Twelve M10 × 40 cap screws on an 88 mm circle clamp a hollow steel axle to a robot link. They are tightened to about 35 kN each. One link is cast aluminium, the other cast iron, and both use the same piece under the screw heads, which is what I'd like from you. The heads are 16 mm across. They sit in a round recess of 112 mm diameter, and the holes through the casting are 11 mm. The casting is 21 mm thick there, and the axle's threads are 20 mm deep.

Cables pass through the middle. In the iron link a plastic tube with a 67.5 mm collar hangs on the same seat. The joint sees 1,400 N m, reversing. 120 a year.

Without anything under it, a head would press on 106 mm² of casting: 35,000 / 106 = 330 N/mm², which aluminium doesn't bear for long. One common ring does better than twelve loose washers. It can't turn with a screw, and it is too big to drop into the cable way.

The ring is 3 mm thick. Spread at 45° through that, each load covers a 22 mm circle. Less the screw hole and the sliver that the rounded bore cuts off, that is 275 mm², and the pressure falls to about 127 N/mm². The screws still reach 40 − 3 − 21 = 16 mm into the axle. C45 takes the 330 N/mm² under the heads.

The outside is 110 mm, which drops into the recess with 1 mm all round. The 68 mm bore clears the tube's collar and leaves 2 mm of ring inside the heads, 1.5 mm of it flat. Twelve 11 mm holes match the casting. A flat ring like this is simply cut from sheet. Cutting leaves sharp edges, though, and in the aluminium link no tube keeps the cables off the bore. Both edges of the bore are therefore rounded by 0.5 mm, so that the ring can go in either way up. Before it is fitted, all burrs are taken off so that it lies flat.

CAD program (OpenSCAD, mm):

```openscad
// Hub washer.

$fn = 96;

eps = 0.01;

AXLE_BORE = 66;
HUB_WASHER_T = 3;
BORE_ROUNDING = 0.5;  // in the aluminium link the cables pass the bore with no tube between

function polar(r, angle) = [r * cos(angle), r * sin(angle)];
function ring(d, count, start = 0) = [for (k = [0 : count - 1]) polar(d / 2, start + 360 * k / count)];

AXLE_SCREWS = ring(88, 12, 15);

outer_r = 55;
bore_r = (AXLE_BORE + 2) / 2;
screw_d = 11;
thickness = HUB_WASHER_T;

// Half section, with both edges of the bore rounded
module section() {
    hull() {
        for (z = [BORE_ROUNDING, thickness - BORE_ROUNDING])
            translate([bore_r + BORE_ROUNDING, z])
                circle(r = BORE_ROUNDING, $fn = 32);
        translate([outer_r - 1, 0])
            square([1, thickness]);
    }
}

difference() {
    rotate_extrude($fn = 240)
        section();

    for (point = AXLE_SCREWS)
        translate([point[0], point[1], -eps])
            cylinder(d = screw_d, h = thickness + 2 * eps);
}
```
